On each axle of a small toy car, one wheel is fixed and the other must run free, so that the car can turn without skidding. This is the free one.

- Axle: steel, diameter 1.5 mm, its centre 7.5 mm above the floor.
- Inboard neighbour: a bearing face at least 4.4 mm across, 0.2 mm from the wheel's inner face.
- Outboard neighbour: the axle's head, 2.6 mm across, 3.7 mm from the wheel's inner face.
- The wheel must not rub on the frame beside the bearing.
- Load up to 0.5 N in a hard turn, speed up to 2 m/s, on smooth floors that may be wet; no grease.
- 200,000 a year, at toy cost and low weight.

At 2 m/s a 15 mm wheel turns 2 / (π x 0.015) = 42 times a second, and even on an axle that stood still its bore would slide at only 0.2 m/s. Acetal takes that dry or wet under 0.5 N, so the wheel is its own bearing and is moulded in one piece.

The bore is 1.75 mm, which gives 0.25 mm of play. The hub is 3.6 mm long, to limit wobble and leave 0.1 mm under the axle's head. It is 3.6 mm across, and the 2.6 mm head, which is wider than the bore, retains it.

The tread is 3 mm wide and starts 0.6 mm outboard of the hub's inner face, so only the hub can touch the bearing. Its edges are rounded by 0.4 mm.

A solid disc would be heavier and slower to cool. Instead a 0.9 mm rim stands on five thin spokes in the middle of the tread's width, where the mould parts.

The model, in CadQuery:

```python
"""Free wheel. Runs on the axle under its head, so that the two sides turn apart in a bend."""

import cadquery as cq

AXLE_D = 1.5
AXLE_PLAY = 0.25
WHEEL_D, WHEEL_WIDTH, WHEEL_HUB_D, WHEEL_WALL, WHEEL_SPOKES = 15, 3, 3.6, 0.9, 5
WHEEL_HUB_LENGTH = 3.6
bore_d = AXLE_D + AXLE_PLAY

start = (WHEEL_HUB_LENGTH - WHEEL_WIDTH)
rim = (
    cq.Workplane("XY")
    .workplane(offset=start)
    .circle(WHEEL_D / 2)
    .circle(WHEEL_D / 2 - WHEEL_WALL)
    .extrude(WHEEL_WIDTH)
    .edges("%CIRCLE")
    .edges(cq.selectors.RadiusNthSelector(-1))
    .fillet(0.4)
)
spokes = (
    cq.Workplane("XY")
    .workplane(offset=start + WHEEL_WIDTH / 2)
    .polarArray((WHEEL_D + WHEEL_HUB_D - WHEEL_WALL) / 4 - 0.2, 0, 360, WHEEL_SPOKES)
    .rect((WHEEL_D - WHEEL_HUB_D - WHEEL_WALL) / 2 + 0.6, 1.2)
    .extrude(WHEEL_WALL / 2 + 0.1, both=True)
)
hub = cq.Workplane("XY").circle(WHEEL_HUB_D / 2).extrude(WHEEL_HUB_LENGTH)
bore = cq.Workplane("XY").circle(bore_d / 2).extrude(WHEEL_HUB_LENGTH)

wheel = (
    rim.union(spokes)
    .union(hub)
    .cut(bore)
    .faces("<Z")
    .edges(cq.selectors.RadiusNthSelector(0))
    .chamfer(0.3)
)

result = wheel
```
